This cover closes the encoder of a small motor and carries the outlet of the encoder lead. Datum: axis and the casting's rear face; z rearward, y up.

The casting has M2.5 threads at (±12.5, ±21.8), each in a recess 5 mm wide and 0.7 deep. A 1.5 mm foam gasket between must close to 1.0. Inside, a 40 mm circuit board ends at z 11.4, and its plug and wires reach z 20.5. The lead's outlet stands on top, its underside at y 27.7 over another such gasket. Two 2.2 mm thread-forming screws hold it at x ±4.4, z 20.5. Its footprint starts 4.8 wide at z 3.0, is 23.6 wide from z 9.6 to 12.3, and narrows to a tab 14 wide from z 17.8 to 23.3. At its front only a tongue is free, 4 wide and 2 thick, at x -1.2, z 1.1 to 3.0. A plug 10 x 2.6 mm must pass through below the outlet. A yank puts 41 N upward on the tongue. Stay within 54 mm square except on top, clear M4 heads on PCD 60, and end before z 30. 70 °C; 20,000 yearly.

The outlet needs a window, a flat and a hold-down on one side of a closed box, which moulding gives in one shot with one slide. PBT with 30% glass stays stiff at 70 °C.

Walls are 2 mm with 1° of draft, and the cover ends at z 24.3, clear of the wires. The corners are channelled for the M4 heads. Four collars, 4.7 mm across, drop into the casting's recesses. They locate the cover and stop it with the gasket at 1.0 mm. The screws sit in deep wells, 2 mm above the rim, so short ones do.

On top a flat at y 26.7 carries the outlet's gasket. The window is 11.5 x 6.4 mm, enough for the plug. At the front a bridge with 1.65 mm sides and a 2 mm roof holds the tongue down. At the rear, two bosses have 1.7 mm pilot holes, 7 mm deep, for the thread-forming screws.

CAD program (CadQuery, mm):

```python
"""Encoder cover. z = 0 is the motor's mounting face, 47.2 in front of the casting's rear face; z runs rearward, y up."""

from math import radians, tan
import cadquery as cq

CHANNEL, CHANNEL_R, EDGE_R = 9.5, 3.7, 2  # corner channels clear ISO 4762 M4 heads
BRACKET_END = 47.2
LENGTH = 71.5
GASKET_GAP = 1
COVER_START = BRACKET_END + GASKET_GAP
DRAFT = 1
CLEAR = {2.2: 2.4, 2.5: 2.8, 3: 3.2}
PILOT_HOLE, PILOT_DEPTH = 1.7, 7  # for 2.2 screws that form their thread in plastic
COVER_SCREWS = [(sx * 12.5, sy * 21.8) for sx, sy in ((1, 1), (-1, 1), (-1, -1), (1, -1))]
COVER_COLLAR_D = 4.7
COLLAR_SEAT_H = 0.7
COVER_HALF, COVER_WALL, COVER_PAD = 26.6, 2, 26.7
WELL_R, WELL_BOSS_R, WELL_FLOOR = 2.7, 4.2, 2
WINDOW_W, WINDOW_L, WINDOW_Z = 11.5, 6.4, 60.6  # the plug is threaded through it
TONGUE_X, TONGUE_W, TONGUE_T, BRIDGE_L, BRIDGE_WALL = 1.2, 4, 2, 1.9, 1.8  # they hold the outlet's nose down
SIGNAL_PLAN = [(2.4, 50.2), (11.8, 56.8), (11.8, 59.5), (7, 65)]
TAB_W = 14
TAB_END = 70.5
TAB_SCREW_X = 4.4
TAB_SCREW_Y = 67.7
ANCHOR_PLAY = 0.15


def both_sides(half):
    """An outline that is symmetric about x = 0, from its right half."""
    return [*half, *[(-x, y) for x, y in reversed(half)]]


def rounded_section(quarter, inner, outer_r, inner_r):
    """A section from its first quadrant; its four inner corners have their own radius."""
    points = both_sides([*[(a, -b) for a, b in reversed(quarter)], *quarter])
    x, y = inner[0] + 0.1, inner[1] + 0.1
    inner_corners = cq.selectors.BoxSelector((-x, -y, -1), (x, y, 1))
    return (
        cq.Sketch()
        .polygon([*points, points[0]])
        .vertices(-inner_corners)
        .fillet(outer_r)
        .reset()
        .vertices(inner_corners)
        .fillet(inner_r)
        .reset()
    )


def body_section(half):
    """The square with four corner channels."""
    arm = half - CHANNEL
    return rounded_section([(half, arm), (arm, arm), (arm, half)], (arm, arm), EDGE_R, CHANNEL_R)


def pilot_hole():
    """A cored hole for a thread-forming screw, from z = 0 down."""
    return cq.Solid.makeCone(
        PILOT_HOLE / 2 - 0.03, PILOT_HOLE / 2 + 0.04, PILOT_DEPTH, cq.Vector(0, 0, -PILOT_DEPTH), cq.Vector(0, 0, 1)
    )


def top_plane(height):
    """A plane on top of the body, looking up; its y runs back along the axis."""
    return cq.Workplane(cq.Plane(origin=(0, height, 0), xDir=(-1, 0, 0), normal=(0, 1, 0)))


def front_plane(z, y=0):
    """A plane across the axis, looking forward."""
    return cq.Workplane(cq.Plane(origin=(0, y, z), xDir=(1, 0, 0), normal=(0, 0, -1)))


def signal_pad():
    """What the encoder outlet stands on, with its screw tab."""
    return (
        top_plane(COVER_PAD)
        .polyline(both_sides([*SIGNAL_PLAN, (TAB_W / 2, TAB_END)]))
        .close()
        .extrude(-1)
        .edges("|Y")
        .fillet(1.5)
    )


def bridge_opening():
    """The way for the outlet's tongue under the cover's bridge."""
    return cq.Workplane("XY", origin=(-TONGUE_X, COVER_PAD, COVER_START)).box(
        TONGUE_W + 2 * ANCHOR_PLAY, GASKET_GAP + TONGUE_T, BRIDGE_L, centered=(True, False, False)
    )


def cover_skin():
    """The encoder cover before it is hollowed."""
    floor = COVER_START + WELL_FLOOR
    bridge = (
        cq.Workplane("XY", origin=(-TONGUE_X, COVER_PAD - 1, COVER_START))
        .box(TONGUE_W + 2 * BRIDGE_WALL, 1 + GASKET_GAP + 2 * TONGUE_T, BRIDGE_L, centered=(True, False, False))
        .edges("|Z and >Y")
        .fillet(1)
    )
    well = cq.Solid.makeCone(WELL_R, WELL_R + 0.25, LENGTH - floor)
    wells = (  # screw wells
        cq.Workplane("XY", origin=(0, 0, floor))
        .pushPoints(COVER_SCREWS)
        .eachpoint(lambda loc: well.moved(loc), True)
    )
    return (
        cq.Workplane("XY", origin=(0, 0, COVER_START))
        .placeSketch(body_section(COVER_HALF))
        .extrude(LENGTH - COVER_START, taper=DRAFT)
        .faces(">Z")
        .edges()
        .fillet(1)
        .union(signal_pad())
        .union(bridge)
        .cut(bridge_opening())
        .cut(wells)
    )


def cover_opening(inset=0):
    """The cover's inside, round the channels and the four screw wells."""
    flat = COVER_HALF - COVER_WALL - inset
    arm, diagonal = flat - CHANNEL, 2 * (COVER_HALF - CHANNEL) - 0.6 - 1.4 * inset
    x, y = (v - WELL_BOSS_R - inset for v in COVER_SCREWS[0])
    quarter = [(flat, arm), (diagonal - arm, arm), (diagonal - y, y), (x, y), (x, flat)]
    return rounded_section(quarter, (x, y), 1, WELL_BOSS_R + inset)


def cover_room():
    back = LENGTH - COVER_WALL
    depth = back - COVER_START
    bosses = (  # screw bosses
        cq.Sketch()
        .push([(TAB_SCREW_X + 1.5, 0), (-TAB_SCREW_X - 1.5, 0)])
        .rect(7.6, PILOT_DEPTH + 2.4)
        .reset()
        .vertices()
        .fillet(1)
        .reset()
    )
    return (
        cq.Workplane("XY", origin=(0, 0, COVER_START))
        .placeSketch(
            cover_opening(),
            cover_opening(depth * tan(radians(DRAFT))).moved(cq.Location(cq.Vector(0, 0, depth))),
        )
        .loft(ruled=True)
        .faces(">Z")
        .edges()
        .fillet(0.7)
        .cut(
            front_plane(back, COVER_PAD - PILOT_DEPTH / 2)
            .placeSketch(bosses)
            .extrude(back - TAB_SCREW_Y + 2.2, taper=DRAFT)
        )
    )


pilot = pilot_hole()
# collars locate the cover and limit the gasket's squeeze
collars = (
    front_plane(COVER_START)
    .pushPoints(COVER_SCREWS)
    .circle(COVER_COLLAR_D / 2)
    .extrude(GASKET_GAP + COLLAR_SEAT_H, taper=2)
)
screw_holes = (
    front_plane(COVER_START + WELL_FLOOR)
    .pushPoints(COVER_SCREWS)
    .circle(CLEAR[2.5] / 2 + 0.05)
    .extrude(WELL_FLOOR + GASKET_GAP + COLLAR_SEAT_H, taper=DRAFT)
)
window = (
    top_plane(COVER_PAD)
    .center(0, WINDOW_Z)
    .rect(WINDOW_W, WINDOW_L)
    .extrude(-3)
    .edges("|Y")
    .fillet(1)
)
tab_holes = (
    top_plane(COVER_PAD)
    .pushPoints([(TAB_SCREW_X, TAB_SCREW_Y), (-TAB_SCREW_X, TAB_SCREW_Y)])
    .eachpoint(lambda loc: pilot.moved(loc), True)
)

result = (
    cover_skin()
    .cut(cover_room())
    .union(collars)
    .cut(screw_holes)
    .cut(window)
    .cut(tab_holes)
)
```
